Stub axle for a driven wheel on a 545 kg floor grinder, two per machine, 600 a year. Distances run outward from the machine's centreline, in mm.

- 136 to 198: gearbox with a hollow shaft, bore 25, keyed. It must be free to slide, and nothing may stand out inboard of it.
- 203 to 221: ball bearing, bore 25. It holds the axle endways; a standard 25 x 1.2 circlip goes on its inboard side.
- 221 to 251: hub of a drive disc, bore 25, keyed. The disc runs on to 254 around a recess 34.4 across, which leaves room for a collar.
- 255 to 295: wheel on two bronze bushes, bore 25. It turns freely on the axle when its release pin is pulled, and a washer and M10 bolt keep it on.

Keys are 8 x 7 x 28. The tyre's middle is at 284 and carries up to 3.6 kN. Torque is 100 N m, 150 N m at peak. Wet concrete dust.

The worst section is the disc's keyseat just outside the bearing. The wheel's load acts 62 mm away: 3.6 × 62 = 223 N m. A 25 mm shaft with a seat 4 mm deep keeps about 1,250 mm³, so bending gives 178 MPa; peak torque raises the combined stress to about 200 MPa. Kerb shocks can multiply that, so I use 42CrMo4, turned, keyseated and ground.

One collar, 34 mm across and 3 mm wide at 251, sets everything endways. The disc bears on it, the bearing on the disc, and the circlip closes the stack. The gearbox's part stays plain, so its shaft slides on the key.

Beyond the collar the journal is 24.92 mm, which gives the bushes 0.08 mm. It runs from 254 to 296, so the washer clamps on the axle's end and the wheel keeps 1 mm free on each side. The inboard end stops at 140, inside the hollow shaft.

The model, in OpenSCAD:

```openscad
// Axle. z runs outward along it from its inboard end, which lies 140 from the machine's centreline.

$fn = 96;
eps = 0.01;

KEY = [8, 7, 4, 28];  // DIN 6885, for shaft 25: width, height, seat depth, length
AXLE_X = 140;
AXLE_BEARING_X = 203;
WEB_X = 257;
WEB_T = 36;
AXLE_KEYS_X = [170, 236];
AXLE_COLLAR = 34;
PIN_D = 25;
GAP = 3;
AXLE_PLAY = 0.08;

clip = AXLE_BEARING_X - AXLE_X;
collar = WEB_X - GAP - 3 - AXLE_X;
journal = WEB_X - GAP - AXLE_X;
end = WEB_X + WEB_T + GAP - AXLE_X;
pin = PIN_D - AXLE_PLAY;

// A round piece, from the corners (diameter, z) of half its section.
module turned(points) {
    rotate_extrude()
        polygon([for (p = points) [p[0] / 2, p[1]]]);
}

// A blind thread, drilled three pitches deeper.
module tapped_hole(d, depth, pitch) {
    drilled = depth + 3 * pitch;
    translate([0, 0, -depth])
        cylinder(d = d, h = depth + eps);
    translate([0, 0, -drilled])
        cylinder(d = d - pitch, h = drilled + eps);
}

// The seat for a DIN 6885 key on the +x side of a shaft.
module keyseat(shaft, z) {
    width = KEY[0];
    height = KEY[1];
    depth = KEY[2];
    length = KEY[3];
    r = width / 2 - 0.01;
    translate([shaft / 2 - depth, 0, z])
        rotate([0, 90, 0])
            linear_extrude(height)
                offset(r = r)
                    square([length - 2 * r, width - 2 * r], center = true);
}

difference() {
    turned([
        [0, 0], [25 - 2 * 1, 0], [25, 1],
        [25, clip - 1.3], [23.9, clip - 1.3], [23.9, clip], [25, clip],
        [25, collar], [AXLE_COLLAR, collar], [AXLE_COLLAR, journal],
        [pin, journal], [pin, end - 0.8], [pin - 2 * 0.8, end], [0, end]
    ]);
    for (x = AXLE_KEYS_X)
        keyseat(25, x - AXLE_X);
    translate([0, 0, end])
        tapped_hole(10, 20, 1.5);
}
```
